When a robot is unplugged, a small battery keeps count of its joint positions. It sits in a pocket in the frame, behind this cover.
- Pocket mouth: a slanted four-sided opening with corners at (-51, 46), (10, -52), (47, -52) and (-5, 30), rounded, in a flat milled face. The pocket is 96 mm deep.
- Six M5 threads round it at (-67, 58), (-30, 0), (7, -58), (57, -58), (29, -12) and (-1, 35).
- A foam gasket, 2 mm thick and squeezed to 1.3, lies between.
- Battery pack: 36 × 18 × 52 mm, 48 g, on a self-adhesive pad, with leads and a plug.
- A fitter should be able to take the battery out without reaching into the pocket.
- Hosed down, sometimes kicked. 1,000 a year.

The battery should come out with the lid, so the cover doubles as its carrier. The pack sticks to the flat inside face by its own pad, and a 48 g pack asks for no bracket.

The sheet is S235, 3 mm thick, cut by laser, tumbled and painted. That keeps it flat on soft foam between screws and lets it take a kick. The outline runs parallel to the mouth, 14 mm outside it. This is wide enough for a closed band of gasket with the screws inside it, and no wider, so the cover keeps the slanted shape of the opening. The six holes are 5.5 mm for M5. There are no bends and no threads, so a bent cover is quickly replaced.

The model, in build123d:

```python
"""Battery cover."""

import math
from collections import namedtuple
from dataclasses import dataclass
from build123d import *

ELBOW_RISE = 200
DRAFT = 1.5
GASKET = 0.5
FOAM = 2
CONNECTOR_PLATE = (740, 215, 5)
CONNECTOR_Y = (-195, -65, 65, 195)
CONNECTOR_CUTOUT = (84, 36)
BASE_COVER = (178, 796, 2)
BATTERY_COVER = [(-84, 72, 8), (2, -66, 8), (72, -66, 8), (4, 42, 8)]
PANEL = (140, 56, 3)
PANEL_POCKET = (112, 44, 12)
BOARD_BAY = (200, 116, 52)
DRESS_BRACKET = [(-32, 18, 6), (415, 18, 6), (415, -8, 6), (262, -100, 10), (0, -100, 4), (0, -20, 4), (-32, -20, 6)]
DRESS_CONNECTOR = (265, -30)
DRESS_SPARE_HOLES = [(16, -50), (51, -42), (146, -42)]
SHELL_FLANGE = [(186, 62, 75), (98, 168, 75), (-98, 168, 75), (-186, 62, 75)]
END_PLATE_T = 12
FOOT_R = 185
HEAD_R = 172
GEAR_CASE = [(-290, 76, 34), (-60, 6, 80), (60, 6, 50), (150, 100, 50), (150, 300, 50), (-15, 393, 40), (-125, 393, 40), (-290, 275, 40)]
MOTOR_4_AT = (-215, 155)
GROMMET = (72, 84, -4, 12)  # hole, lips, from, to
ACCESS_PLATE = (338, 66, 4)
SIDE_COVER = {0: [(-140, 0, 42), (-62, 106, 135), (398, 118, 90), (494, 40, 14)], 20: [(-135, 0, 42), (-58, 102, 130), (392, 113, 88), (474, 40, 14)],
              40: [(-104, 0, 36), (-38, 89, 112), (376, 97, 70), (430, 40, 14)], 56: [(-48, 0, 22), (4, 63, 70), (356, 66, 24), (378, 38, 14)]}  # height: half outline
SIDE_GASKET_WINDOW = [(-75, 72, 68), (186, 72, 10), (200, 92, 10), (382, 92, 20), (436, 18, 10)]
GEAR_ARM = [(0, 0, 121), (235, -45, 66), (305, 0, 62), (235, 45, 66)]  # circles
GEAR_RIM = 16
Gear = namedtuple("Gear", "module teeth shift thinning angle", defaults=[20])
PINION_4, FIRST_WHEEL_4 = Gear(1.5, 12, 0.4, 0.04), Gear(1.5, 128, -0.4, 0.04)
LAYSHAFT_4, WHEEL_4 = Gear(3, 13, 0.4, 0.02), Gear(3, 87, -0.4, 0.02)
Size = namedtuple("Size", "flats corners pilot circle bolt tie tie_r stator core bearing nose room brake o_ring plug_r lead")
LARGE = Size(172, 184, 130, 210, 10, 6, 82, 150, 42, "6207", 30, 142, 116, 100, 52, 3.4)  # phase leads of 4 mm2
SMALL = Size(130, 140, 110, 156, 8, 5, 61, 110, 36, "6006", 28, 108, 84, 80, 41, 2.2)  # phase leads of 1.5 mm2
CAP_H = 12
CAP_SCREW_ANGLE = 26
BOARD_T = 1.6
STANDOFF_HOLE = 4.2
BUTTON_HOLE = 6
GUARD_T, GUARD_HOLE = 4, 15


def polar(r, angle, about=(0, 0)):
    return about[0] + r * math.cos(math.radians(angle)), about[1] + r * math.sin(math.radians(angle))


def bearing_to(a, b):
    return math.degrees(math.atan2(b[1] - a[1], b[0] - a[0]))


def circle_of(d, count, start=0):
    return [polar(d / 2, start + 360 * k / count) for k in range(count)]


def four(x, y):
    return [(x, y), (-x, y), (-x, -y), (x, -y)]


def on(plane, at=(0, 0), rise=0, turn=0):
    """A plane parallel to another, moved and turned within it."""
    return Plane(plane.location * Pos(*at, rise) * Rot(0, 0, turn))


def flipped(plane):
    return Plane(plane.origin, plane.x_dir, -plane.z_dir)


def both_sides(half):
    """Corners above the x axis, completed by their mirror image."""
    return [*half, *((x, -y, r) for x, y, r in reversed(half) if y)]


def rounded(corners):
    """An outline as the circles that it runs round, anticlockwise; a hollow corner's radius is negative."""
    if sum(a[0] * b[1] - a[1] * b[0] for a, b in zip(corners, [*corners[1:], corners[0]])) < 0:
        corners = corners[::-1]
    circles = []
    for before, corner, after in zip([corners[-1], *corners], corners, [*corners[1:], corners[0]]):
        at, r = Vector(corner[:2]), corner[2] if len(corner) > 2 else 0
        a, b = (Vector(before[:2]) - at).normalized(), (Vector(after[:2]) - at).normalized()
        centre = at + (a + b) * (r / abs(a.cross(b).Z)) if r else at
        circles.append((centre.X, centre.Y, math.copysign(r, b.cross(a).Z)))
    return circles


def oblong(w, h, r, at=(0, 0)):
    if 2 * r == h:
        return [(at[0] + s * (w - h) / 2, at[1], r) for s in (1, -1)]
    return [(at[0] + x, at[1] + y, r) for x, y in four(w / 2 - r, h / 2 - r)]


def disc(d, at=(0, 0)):
    return [(*at, d / 2)]


def grown(outline, by):
    return [(x, y, r + by) for x, y, r in outline]


def arcs(outline):
    """Start, middle, end and radius of each arc of an outline; straight lines join them."""
    normals = [bearing_to(a, b) - math.degrees(math.acos((a[2] - b[2]) / math.dist(a[:2], b[:2]))) for a, b in zip(outline, [*outline[1:], outline[0]])]
    found = []
    for (x, y, r), start, end in zip(outline, [normals[-1], *normals], normals):
        sweep = (end - start) % 360 if r > 0 else -((start - end) % 360)
        found.append((*(polar(r, start + sweep * f, (x, y)) for f in (0, 0.5, 1)), r))
    return found


def sketch(outline):
    with BuildSketch() as drawn:
        if len(outline) == 1:
            with Locations(outline[0][:2]):
                Circle(outline[0][2])
        else:
            with BuildLine():
                bends = arcs(outline)
                for (start, middle, end, r), following in zip(bends, [*bends[1:], bends[0]]):
                    if r:
                        ThreePointArc(start, middle, end)
                    Line(end, following[0])
            make_face()
    face = drawn.face()
    return face if face.normal_at().Z > 0 else -face


def pad(outline, plane, height, edge=0, draft=DRAFT):
    """An outline raised from a plane (sunk, if the height is negative) with draft and a rounded edge."""
    face = plane * (sketch(outline) if height > 0 else -sketch(outline))
    with BuildPart() as raised:
        extrude(face, abs(height), taper=draft)
        if edge:
            fillet(raised.faces().sort_by(Axis(plane.origin, face.normal_at()))[-1].edges(), edge)
    return raised.part


def prism(outline, plane, height, edge=0):
    return pad(outline, plane, height, edge, 0)


def turned(profile, plane=Plane.XY):
    """A profile revolved about the plane's normal."""
    with BuildPart() as body:
        revolve(plane.location * (Plane.XZ * sketch(rounded(profile))), Axis(plane.origin, plane.z_dir))
    return body.part


PITCH = {3: 0.5, 4: 0.7, 5: 0.8, 6: 1, 8: 1.25, 10: 1.5, 12: 1.75, 16: 2, 20: 2.5, 24: 3}
CLEARANCE = {3: 3.4, 4: 4.5, 5: 5.5, 6: 6.6, 8: 9, 10: 11, 12: 13.5, 16: 17.5, 20: 22}
HEAD = {3: (5.5, 2.5), 4: (7, 3), 5: (8.5, 4), 6: (10, 5), 8: (13, 6), 10: (16, 8), 12: (18, 10), 16: (24, 14), 20: (30, 17)}  # ISO 4762: head, key
DRILL_POINT = 0.18


@dataclass
class Holes:
    """Holes below a plane: drilled, tapped to a depth or reamed, with a counterbore (diameter, height) above it."""
    name: str
    plane: Plane
    points: list
    d: float
    depth: float
    thread: float = 0
    pitch: float = 0
    reamed: bool = False
    counterbore: tuple = ()
    point: float = DRILL_POINT

    @property
    def drill(self):
        return round(self.d - self.pitch + 0.01, 1) if self.thread else round(self.d - (0.2 if self.d < 13 else 0.5), 1) if self.reamed else self.d

    @property
    def drill_depth(self):
        return self.depth + 2 * self.reamed

    def solids(self):
        r, full = self.drill / 2, self.thread or self.reamed * self.depth
        mouth = [(0, self.counterbore[1]), (self.counterbore[0] / 2, self.counterbore[1]), (self.counterbore[0] / 2, 0)] if self.counterbore else [(0, 0)]
        sized = [(self.d / 2, 0), (self.d / 2, -full), (r, -full)] if full else [(r, 0)]
        tool = turned([*mouth, *sized, (r, -self.drill_depth), (0, -self.drill_depth - self.point * self.drill)])
        return [on(self.plane, at).location * tool for at in self.points]


def tapped(name, plane, points, d, thread, pitch=0, counterbore=()):
    pitch = pitch or PITCH[d]
    return Holes(name, plane, points, d, thread + math.ceil(2 * pitch), thread, pitch, counterbore=counterbore)


@dataclass
class Pocket:
    """An oblong (length, width, corner radius) milled below a plane."""
    name: str
    plane: Plane
    size: tuple
    depth: float

    def solids(self):
        return [prism(oblong(*self.size), self.plane, -self.depth)]


@dataclass
class Bolting:
    """Socket screws of class 12.9, set with thread-locker, through a grip into tapped holes. Its plane is the joint face, and looks toward the heads."""
    name: str
    d: int
    length: int
    grip: float
    points: list
    dowel: tuple = ()
    slot: str = ""  # the piece, "tapped" or "clear", in which the dowel enters a radial slot; it is pressed into the other

    def dowel_hole(self, plane, side):
        if side == self.slot:
            return [Pocket(f"{self.name} dowel slot", on(plane, self.dowel), DOWEL_SLOT, DOWEL[1] / 2 + 1)]
        sliding = side == "clear" and not self.slot
        return [Holes(f"{self.name} dowel", plane, [self.dowel], DOWEL[0] + 0.02 * sliding, DOWEL[1] / 2 + sliding, reamed=True)] if self.dowel else []

    def tapped(self, plane=Plane.XY, through=0):
        return [tapped(f"{self.name} threads", plane, self.points, self.d, through or math.ceil(self.length - self.grip + 1.5 * PITCH[self.d])), *self.dowel_hole(plane, "tapped")]

    def clear(self, plane=Plane.XY, sunk=0):
        counterbore = (math.ceil(HEAD[self.d][0] * 1.08), sunk) if sunk else ()
        return [Holes(f"{self.name} holes", plane.offset(self.grip), self.points, CLEARANCE[self.d], self.grip + 0.5, counterbore=counterbore), *self.dowel_hole(flipped(plane), "clear")]

    def threads(self, plane=Plane.XY):
        depth = self.tapped()[0].thread
        return [{"male": False, "d": self.d, "pitch": PITCH[self.d], "from": on(plane, at).origin, "to": on(plane, at, -depth).origin} for at in self.points]


def centres(a, b):
    return a.module * (a.teeth + b.teeth) / 2


AXIS_4_AT = (0, ELBOW_RISE)
SPAN_4, FIRST_4, SECOND_4 = math.dist(AXIS_4_AT, MOTOR_4_AT), centres(PINION_4, FIRST_WHEEL_4), centres(LAYSHAFT_4, WHEEL_4)
LAYSHAFT_4_AT = polar(SECOND_4, bearing_to(AXIS_4_AT, MOTOR_4_AT) - math.degrees(math.acos((SECOND_4**2 + SPAN_4**2 - FIRST_4**2) / (2 * SECOND_4 * SPAN_4))), AXIS_4_AT)
DOWEL = (8, 20)
DOWEL_SLOT = (10, 8.06, 4.03)  # length, width, corner radius
BASE_COVER_BOLTS = Bolting("base cover", 6, 12, BASE_COVER[2], four(72, 389))
CONNECTOR_PLATE_BOLTS = Bolting("connector plate", 6, 16, CONNECTOR_PLATE[2], four(350, 55))
FOOT_COVER_BOLTS = Bolting("foot cover", 6, 12, 2, [polar(164, a) for a in (22, 98, 142, 218, 262, 338)])
HEAD_COVER_BOLTS = Bolting("head cover", 6, 12, 2, circle_of(296, 6))
END_PLATE_BOLTS = Bolting("end plate", 12, 35, END_PLATE_T, four(160, 52) + four(84, 142))
BATTERY_BOLTS = Bolting("battery cover", 5, 12, 3, [(-67, 58), (-30, 0), (7, -58), (57, -58), (29, -12), (-1, 35)])
PANEL_BOLTS = Bolting("release panel", 4, 16, PANEL[2] + GUARD_T, [(-63, 0), (63, 0)])
BOARD_COVER_BOLTS = Bolting("board cover", 6, 12, 3, four(109, 66))
MEASURING_POSTS = Bolting("measuring board", 3, 8, BOARD_T, four(74, 42))
RELEASE_POSTS = Bolting("release board", 3, 8, BOARD_T, [(-47, 0), (47, 0)])
BRACKET_BOLTS = Bolting("bracket", 6, 12, 3, [(-20, 0), (20, 0)])
DRESS_BOLTS = Bolting("bracket", 6, 16, 6, BRACKET_BOLTS.points)
TONGUE_BOLTS = Bolting("tongue", 5, 12, 3, [(0, 0), (-14, 0)])
CASE_COVER_BOLTS = Bolting("gear cover", 8, 120, 102, [(131, 285), (131, 118), (-20, 30), (-150, 58), (-266, 118), (-266, 192), (-95, 369), (15, 349)])
ACCESS_BOLTS = Bolting("access plate", 6, 12, ACCESS_PLATE[2], [(-147, -19), (-147, 19), (-42, -19), (-42, 19), (145, 0)])
SIDE_COVER_BOLTS = Bolting("side cover", 8, 25, 13, [(-105, 0), (167, -83), (167, 83), (438, -45), (438, 45)])
GEAR_COVER_BOLTS = Bolting("wrist gear cover", 6, 25, 14, [(-113, 0), (359, 0), *((x, s * y) for x, y in ((-80, 80), (5, 113), (120, 108), (240, 103), (318, 56)) for s in (1, -1))])
COVER_DOWELS = {"elbow": [(-208, 68), (-40, 374)], "wrist": [(62, 109), (180, -104)]}
BUTTONS = [(x, y) for x in (-28, 0, 28) for y in (-10, 10)]
BATTERY_MOUTH, PANEL_MOUTH = grown(rounded([(x, y, 22) for x, y, _ in BATTERY_COVER]), -14), oblong(*PANEL_POCKET)
BOARD_MOUTH, BOARD_LID = oblong(*BOARD_BAY[:2], 14), oblong(BOARD_BAY[0] + 38, BOARD_BAY[1] + 36, 10)
COVER_RIM = rounded(both_sides(SIDE_COVER[0]))


def octagon(size):
    long, short = size.flats / 2, size.corners / math.sqrt(2) - size.flats / 2
    return [(*polar(math.hypot(long, short), quarter + side * bearing_to((0, 0), (long, short))), 6) for quarter in (0, 90, 180, 270) for side in (-1, 1)]


def cap_bolts(size, rim=CAP_H):
    return Bolting("cap", 5, 20 if rim == CAP_H else 12, rim - 2, [at for side in (-1, 1) for at in circle_of(2 * size.tie_r + 3, 4, side * CAP_SCREW_ANGLE)])


@dataclass
class Sheet:
    """A flat sheet with the holes of its screws, and windows."""
    outline: list
    thickness: float
    screws: Bolting
    windows: list = ()

    @property
    def openings(self):
        return [*(disc(CLEARANCE[self.screws.d], at) for at in self.screws.points), *self.windows]

    def solid(self):
        with BuildPart() as sheet:
            with BuildSketch():
                add(sketch(self.outline))
                for opening in self.openings:
                    add(sketch(opening), mode=Mode.SUBTRACT)
            extrude(amount=self.thickness)
        return sheet.part


CONNECTORS = [(y, 0) for y in CONNECTOR_Y]
SHEETS = {
    "Base cover": Sheet(oblong(*BASE_COVER[:2], 8), BASE_COVER[2], BASE_COVER_BOLTS),
    "Connector plate": Sheet(oblong(*CONNECTOR_PLATE[:2], 6), CONNECTOR_PLATE[2], CONNECTOR_PLATE_BOLTS, [oblong(*CONNECTOR_CUTOUT, 3, at) for at in CONNECTORS]),
    "Battery cover": Sheet(rounded(BATTERY_COVER), BATTERY_BOLTS.grip, BATTERY_BOLTS),
    "Release panel": Sheet(oblong(*PANEL[:2], PANEL[1] / 2), PANEL[2], PANEL_BOLTS, [*(disc(BUTTON_HOLE, at) for at in BUTTONS), *(disc(STANDOFF_HOLE, at) for at in RELEASE_POSTS.points)]),
    "Button guard": Sheet(oblong(*PANEL[:2], PANEL[1] / 2), GUARD_T, PANEL_BOLTS, [disc(GUARD_HOLE, at) for at in BUTTONS]),
    "Board cover": Sheet(BOARD_LID, BOARD_COVER_BOLTS.grip, BOARD_COVER_BOLTS, [disc(STANDOFF_HOLE, at) for at in MEASURING_POSTS.points]),
    "Foot cover": Sheet(disc(2 * FOOT_R - 18), FOOT_COVER_BOLTS.grip, FOOT_COVER_BOLTS, [disc(GROMMET[0])]),
    "Head cover": Sheet(disc(2 * HEAD_R - 24), HEAD_COVER_BOLTS.grip, HEAD_COVER_BOLTS, [disc(GROMMET[0])]),
    "Access plate": Sheet(oblong(*ACCESS_PLATE[:2], 20), ACCESS_PLATE[2], ACCESS_BOLTS),
    "End plate": Sheet(grown(rounded(both_sides(SHELL_FLANGE)), -2), END_PLATE_T, END_PLATE_BOLTS, [disc(100)]),
    "Guide plate": Sheet(oblong(70, 34, 4, (0, 5)), BRACKET_BOLTS.grip, BRACKET_BOLTS, [oblong(24, 4, 2, (0, 15))]),
    "Dress bracket": Sheet(rounded(DRESS_BRACKET), DRESS_BOLTS.grip, DRESS_BOLTS, [oblong(*CONNECTOR_CUTOUT, 3, DRESS_CONNECTOR), *(disc(11, at) for at in DRESS_SPARE_HOLES)]),
    "Large cap gasket": Sheet(grown(rounded(octagon(LARGE)), -1.5), GASKET, cap_bolts(LARGE), [disc(LARGE.room)]),
    "Small cap gasket": Sheet(grown(rounded(octagon(SMALL)), -1.5), GASKET, cap_bolts(SMALL), [disc(SMALL.room)]),
    "Battery gasket": Sheet(rounded(BATTERY_COVER), FOAM, BATTERY_BOLTS, [BATTERY_MOUTH]),
    "Panel gasket": Sheet(oblong(*PANEL[:2], PANEL[1] / 2), FOAM, PANEL_BOLTS, [PANEL_MOUTH]),
    "Board gasket": Sheet(BOARD_LID, FOAM, BOARD_COVER_BOLTS, [BOARD_MOUTH]),
    "Side gasket": Sheet(COVER_RIM, FOAM, SIDE_COVER_BOLTS, [rounded(both_sides(SIDE_GASKET_WINDOW))]),
    "Harness tongue": Sheet(oblong(82, 12, 6, (19, 0)), TONGUE_BOLTS.grip, TONGUE_BOLTS),
    "Elbow gasket": Sheet(rounded(GEAR_CASE), GASKET, CASE_COVER_BOLTS, [[(*AXIS_4_AT, 138), (*LAYSHAFT_4_AT, 100), (*MOTOR_4_AT, 42)], *(disc(DOWEL[0] + 0.5, at) for at in COVER_DOWELS["elbow"])]),
    "Wrist gasket": Sheet(GEAR_ARM, GASKET, GEAR_COVER_BOLTS, [grown(GEAR_ARM, -GEAR_RIM), *(disc(DOWEL[0] + 0.5, at) for at in COVER_DOWELS["wrist"])]),
}

result = SHEETS['Battery cover'].solid()
```
